A palletizing arm keeps its gripper level through a linkage, and this rod ties two pins of it together, 655 mm apart. At each pin sits a bought ball rod end with a female M16 thread, 28 mm deep, whose open end is 64 mm from the pin's centre; it is sold in either hand, and an 8 mm thin nut locks each. The rod sees up to 6 kN in push or pull when the arm is driven into a stop. A fitter must be able to trim its length with both ends pinned, to level the gripper. Indoor use with carton dust, 300 a year.

The length has to change while both ends are pinned, so the rod has a right-hand M16 thread at one end and a left-hand one at the other. One turn moves the pins 4 mm. It is 571 mm long, which puts 22 mm of thread into each rod end and leaves 6 mm of thread free behind each lock nut.

The bar has to be thicker than its M16 threads, to leave flats for a spanner. Bright C45 bar of 20.6 mm has I = 8,900 mm⁴ and buckles at π² × 210,000 × 8,900 / 655² = 43 kN, seven times the load. The weakest section is the Ø13 relief behind each thread, at 6,000 / 133 = 45 MPa. Using bar at its stock size leaves only the ends to turn. Two flats 17 mm across and about 19 mm long, milled next to each shoulder, take the spanner.

The model, in build123d:

```python
"""Rear rod."""

from build123d import *

LOWER_ARM = 655
PITCH = {3: 0.5, 4: 0.7, 5: 0.8, 6: 1, 8: 1.25, 10: 1.5, 12: 1.75, 16: 2}
ROD_D = 20.637
ROD_THREAD, ROD_STUB, ROD_RELIEF, ROD_ENGAGED, ROD_FLATS = 16, 40, (13, 4), 22, (17, 19)
EYE_LENGTH = 64


def turn(profile, plane=Plane.XY, mode=Mode.ADD):
    """Revolves corners (radius, height) about the plane's z axis."""
    with BuildSketch(Plane(plane.origin, plane.x_dir, -plane.y_dir)) as section:
        Polygon(*profile, align=None)
    revolve(section.sketch, Axis(plane.origin, plane.z_dir), mode=mode)


def prism(sketch, start, end, plane=Plane.XY, mode=Mode.ADD):
    extrude(plane.offset(start) * sketch, end - start, dir=plane.z_dir, mode=mode)


def slab(length, width, corner=0, centre=(0, 0), angle=0):
    with BuildSketch() as sketch:
        with Locations(centre):
            RectangleRounded(length, width, corner, rotation=angle) if corner else Rectangle(length, width, rotation=angle)
    return sketch.sketch


def threaded_end(diameter, pitch, start, end, relief):
    """Corners of a thread from its shoulder to its chamfered tip, with a relief of that (diameter, width)."""
    way, r = 1 if end > start else -1, diameter / 2
    return [(relief[0] / 2, start), (relief[0] / 2, start + way * relief[1]), (r, start + way * relief[1]), (r, end - way * pitch * 0.75), (r - pitch * 0.75, end)]


def flats(across, start, end):
    for way in (1, -1):
        prism(slab(10, 40, centre=(way * (across / 2 + 5), 0)), start, end, mode=Mode.SUBTRACT)


ROD_START = EYE_LENGTH - ROD_ENGAGED  # from the pin to the rod's tip


def rod_end_profile(tip, way):
    shoulder = tip + way * ROD_STUB
    return [(ROD_D / 2, shoulder + way * 1), (ROD_D / 2 - 1, shoulder), *threaded_end(ROD_THREAD, PITCH[ROD_THREAD], shoulder, tip, ROD_RELIEF)]


centres = LOWER_ARM

with BuildPart() as bar:
    turn([(0, ROD_START), *rod_end_profile(ROD_START, 1)[::-1], *rod_end_profile(centres - ROD_START, -1), (0, centres - ROD_START)])
    for shoulder, way in ((ROD_START + ROD_STUB, 1), (centres - ROD_START - ROD_STUB, -1)):
        flats(ROD_FLATS[0], shoulder - way * 0.5, shoulder + way * ROD_FLATS[1])

result = bar.part
```
